Cover for the lower left side of a benchtop analyser, from the front column round to the rear panel. It must leave an open bay at the front for a tray, and come off to the left for service while frame and liquid outlet stay put.

Datum: x left from the instrument's middle, y rearward from the front base screw, z from the base plate's top.

- Base, M4 from below, at (x, y): 44, 0; 146, 173; 120, 311.
- Upper cover, M4 from above, at z 259.65: 46, 21; 134, 173; 106, 293.
- Front panel: hides everything within x 45.
- Rear panel: edge at x 100, inner face at y 333.
- Bulkhead behind the bay: front face at y 127, out to x 150.
- Cooling air: a 64 x 66 opening in the column's side, middle at y 68, z 258, shared with the upper cover; a 72 x 74 mesh lies behind it, glued to the upper cover.
- Waste outlet: 10.8 across, pointing left at y 2, z 241, its end at x 57.

The whole instrument may be 370 wide. 40 a year.

Everything follows from drawing the cover off sideways. It ends at x 39 in front, 6 mm behind the front panel's edge, and at x 96 behind, where it overlaps the rear panel by 4 mm. Nothing hooks round the frame.

Powder-printed PA12, 4 mm thick and painted, suits 40 a year. The bay, the bowed side and six inward lugs come out as one piece, which a mould could only do with slides.

The column's side stands at x 57, level with the outlet's end. The outlet lies free in a 12.4 mm hole, so it slips out as the cover leaves. The bay's back wall keeps 2 to 4 mm off the bulkhead, and an R15 corner between the two walls is easy to wipe.

Three lugs at the base and three at the seam are 4 mm thick, thicker and wider at the root, with holes for M4 inserts. The cover ends 0.5 mm below the seam's plane, but its lugs reach that plane, so they set the gap. A shallow relief inside leads the mesh past the edge.

CAD program (build123d, mm):

```python
"""Left body. Here x runs to the right, so the cover lies at negative x; the front base screw is at y -143, and the base plate's top at z 18.35."""

import functools
import math
from build123d import *

WALL = 4
GAP = 0.5  # between two covers
DRAFT = math.tan(math.radians(1))  # the bays widen outward
HALF_WIDTH, SIDE_R, WIDEST_Y = 165, 1150, -85  # the side walls bow in plan
REAR_Y, REAR_R = 212, 370  # so does the rear wall
FRONT_R, CROWN_R, CROWN_RUN = 1250, 540, 550  # bow of the front and crown of the top, across the width; the crown doubles in this run rearward
PROFILE = [(-156, -20), (-160, 70), (-163, 160), (-164, 230), (-162, 290), (-156, 338), (-146, 370), (-130, 396), (-114, 412),
           (-99, 420), (-75, 424), (-20, 426), (60, 424), (140, 418), (230, 406)]  # front and top in the middle, (y, z)
SHOULDER_R, EDGE_R = 18, 4
CHEEK_X, BAY_Y, BAY_R = 57, -22, 15  # the bottle bays beside the column
OVERHANG_Z, OVERHANG_R = 189, 10
SEAM_Z = 278
VENT_Y, VENT_Z, VENT_SIZE, VENT_R, VENT_BEVEL = -75, 276, (64, 66), 7, 1.5
MESH_SIZE = (72, 74)
WASTE_AT, WASTE_D = (-CHEEK_X, -141, 259), 12
FASCIA_Y = -176.5
FOOT_H = 12
BASE_T = 6.35
BASE_Z = FOOT_H + BASE_T
BODY_BOSSES = [(side * x, y) for side in (-1, 1) for x, y in ((146, 30), (120, 168), (44, -143))]
SEAM_LUGS = [(side * x, y) for side in (-1, 1) for x, y in ((134, 30), (106, 150))] + [(130, -112), (-46, -122)]
LUG_R = 6
LUG_T = 4
NOTCH_HALF = 39  # the column's front is open behind the fascia
BACK_Y = 190
BACK_HALF = 100
X, Y, Z = Vector(1, 0, 0), Vector(0, 1, 0), Vector(0, 0, 1)
CUT = Mode.SUBTRACT
STANDING = (Align.CENTER, Align.CENTER, Align.MIN)


def facing(at, way, x_dir=None):
    """A place whose z axis points along way."""
    return Plane(origin=at, x_dir=x_dir, z_dir=way).location


def block(x, y, z, mode=Mode.ADD):
    """A box between three pairs of limits."""
    with Locations((min(x), min(y), min(z))):
        return Box(*(abs(b - a) for a, b in (x, y, z)), align=Align.MIN, mode=mode)


def posts(places, way, d, length, mode=Mode.ADD):
    """Cylinders that start at places and run along way."""
    with Locations(*[facing(at, way) for at in places]):
        return Cylinder(d / 2, length, align=STANDING, mode=mode)


def holes(places, way, d, depth, lead_in=0):
    """Holes that start at places and run along way, with a chamfer at the mouth."""
    posts(places, way, d, depth, CUT)
    if lead_in:
        with Locations(*[facing(at, way) for at in places]):
            Cone(d / 2 + lead_in, d / 2, lead_in, align=STANDING, mode=CUT)


def outline(corners, plane=Plane.XY):
    """A polygon whose corners are (u, v) or (u, v, radius)."""
    with BuildSketch() as sketch:
        Polygon(*[c[:2] for c in corners], align=None)
        for c in corners:
            if len(c) == 3:
                fillet(sketch.vertices().sort_by_distance((*c[:2], 0))[0], c[2])
    face = sketch.face()
    return plane * (face if face.normal_at().Z > 0 else -face)


def slab(corners, axis, limits, mode=Mode.ADD):
    """An outline in (y, z), (x, z) or (x, y), drawn out between two limits along X, Y or Z."""
    plane = Plane.YZ.offset(min(limits)) if axis == X else Plane.XZ.offset(-max(limits)) if axis == Y else Plane.XY.offset(min(limits))
    return extrude(outline(corners, plane), abs(limits[1] - limits[0]), mode=mode)


def side_x(y, inset=0):
    """Half the housing's width at y."""
    return HALF_WIDTH - SIDE_R + math.sqrt((SIDE_R - inset) ** 2 - (y - WIDEST_Y) ** 2)


def plan(inset, rear_inset, z, corner_r=0):
    """The housing seen from above, running out past its front."""
    with BuildSketch() as sketch:
        with Locations((0, REAR_Y - REAR_R)):
            Circle(REAR_R - rear_inset)
        for side in (-1, 1):
            with Locations(Location((side * (HALF_WIDTH - SIDE_R), WIDEST_Y), 90)):
                Circle(SIDE_R - inset, mode=Mode.INTERSECT)
        with Locations((0, FASCIA_Y - 10)):
            Rectangle(400, 400, align=(Align.CENTER, Align.MAX), mode=CUT)
        if corner_r:
            fillet(sketch.vertices().sort_by(Axis.Y)[-2:], corner_r)
    return Pos(0, 0, z) * sketch.face()


@functools.cache
def dome(wall):
    """Front and top: one profile, carried across the width along the bow and the crown."""
    curve = Edge.make_spline([(y, z, 0) for y, z in PROFILE])
    points = [(curve @ (k / 48)) + (curve % (k / 48)).cross(Z) * wall for k in range(49)]
    sections = []
    for x in (-180, 0, 180):
        moved = [Vector(x, p.X + x * x / (2 * FRONT_R), p.Y - x * x / (2 * CROWN_R) * (1 + (p.X - BAY_Y) / CROWN_RUN)) for p in points]
        corner = Vector(x, moved[-1].Y, moved[0].Z)
        sections.append(Wire([Edge.make_spline(moved), Edge.make_line(moved[-1], corner), Edge.make_line(corner, moved[0])]))
    return Solid.make_loft(sections)


def edges_between(part, first, second):
    """The edges that faces passing the first test share with faces passing the second."""
    ones, others = ({e for f in part.faces() if test(f) for e in f.edges()} for test in (first, second))
    return list(ones & others)


def bay_y(x):
    """The bay's rear wall."""
    return BAY_Y - (HALF_WIDTH - abs(x)) * DRAFT


def bay(side, wall, top):
    """The room beside the column, grown by wall."""
    cheek = CHEEK_X - wall
    with BuildPart() as room:
        extrude(outline([(side * cheek, -220), (side * cheek, bay_y(cheek) + wall, BAY_R + wall), (side * 220, bay_y(220) + wall), (side * 220, -220)]), top + 10)
        if top < SEAM_Z:
            split(bisect_by=Plane((HALF_WIDTH, 0, top), z_dir=(-DRAFT, 0, 1)), keep=Keep.BOTTOM)
            fillet([e for e in room.faces().sort_by(Axis.Z)[-1].edges() if abs(e.center().X) < 200 and e.center().Y > -200], OVERHANG_R + wall)
    return room.part


@functools.cache
def skin(wall):
    """The housing as one solid, or with wall the room inside it."""
    with BuildPart() as body:
        extrude(plan(wall, wall, BASE_Z - bool(wall)), 440)
        add(dome(wall), mode=Mode.INTERSECT)
        is_side = lambda f: f.geom_type == GeomType.CYLINDER and abs(f.center().X) > 100
        fillet(edges_between(body.part, is_side, lambda f: f.geom_type == GeomType.BSPLINE), SHOULDER_R - wall)
        if not wall:
            fillet([e for e in body.faces().sort_by(Axis.Y)[-1].edges() if e.center().Z > BASE_Z + 1], EDGE_R)
        add(bay(-1, wall, 460), mode=CUT)
        if not wall:
            on_bay = lambda p: p.X < 1 - CHEEK_X and p.Y < bay_y(p.X) + 0.1 and (p.X > -CHEEK_X - BAY_R or p.Y > bay_y(p.X) - 0.1)
            is_bay = lambda f: f.geom_type != GeomType.BSPLINE and all(on_bay(v) for v in f.vertices())
            fillet(edges_between(body.part, is_bay, lambda f: not is_bay(f) and f.center().Z > BASE_Z + 1), EDGE_R)
        add(bay(1, wall, OVERHANG_Z + wall), mode=CUT)
    return body.part


@functools.cache
def shell():
    return skin(0) - skin(WALL)


def vent_window():
    with BuildPart() as window:
        for depth, grow in ((-VENT_BEVEL, 2 * VENT_BEVEL), (VENT_BEVEL, 0), (2 * WALL, 0)):
            with BuildSketch(Plane.YZ.offset(depth - CHEEK_X)):
                with Locations((VENT_Y, VENT_Z)):
                    RectangleRounded(VENT_SIZE[0] + 2 * grow, VENT_SIZE[1] + 2 * grow, VENT_R + grow)
        loft(ruled=True)
    return window.part


def lower_half(side):
    """The body below the seam: a panel on each side, from the fascia round to the rear panel. Each draws off sideways for service."""
    seats = [(x, y, z, way) for points, z, way in ((SEAM_LUGS, SEAM_Z, -1), (BODY_BOSSES, BASE_Z, 1)) for x, y in points if x * side > 0]
    with BuildPart(mode=Mode.PRIVATE) as fittings:  # tapered lugs
        for x, y, z, way in seats:
            root = CHEEK_X - 1 if abs(x) < CHEEK_X else side_x(y) + 1
            ends = ((x - side * LUG_R, LUG_R, LUG_T), (side * root, LUG_R + 1, LUG_T + 0.5))
            loft([outline([(y - half, z), (y + half, z), (y + half, z + way * thick), (y - half, z + way * thick)], Plane.YZ.offset(at)) for at, half, thick in ends])
            holes([(x, y, z)], way * Z, 5, LUG_T + 1)
        extrude(plan(1, 1, 0), SEAM_Z + 1, mode=Mode.INTERSECT)
    with BuildPart() as body:
        add(shell())
        split(bisect_by=Plane.XY.offset(SEAM_Z - GAP), keep=Keep.BOTTOM)
        block((-side * 2 * HALF_WIDTH, side * NOTCH_HALF), (FASCIA_Y, REAR_Y + 1), (0, SEAM_Z), CUT)
        block((0, side * (BACK_HALF - WALL)), (BACK_Y, REAR_Y + 1), (0, SEAM_Z), CUT)
        add(fittings.part)
    return body.part


inner, foot, reach = WALL - CHEEK_X, VENT_Z - MESH_SIZE[1] / 2 - 2, MESH_SIZE[0] / 2 + 2
with BuildPart() as body:
    add(lower_half(-1))
    add(vent_window(), mode=CUT)
    slab([(inner, foot), (inner - 1, foot + 1), (inner - 1, SEAM_Z - 5), (inner - 2.5, SEAM_Z), (inner, SEAM_Z)], Y, (VENT_Y - reach, VENT_Y + reach), CUT)  # leads the mesh in
    holes([Vector(WASTE_AT) - X], X, WASTE_D + 0.4, WALL + 2)

result = body.part
```
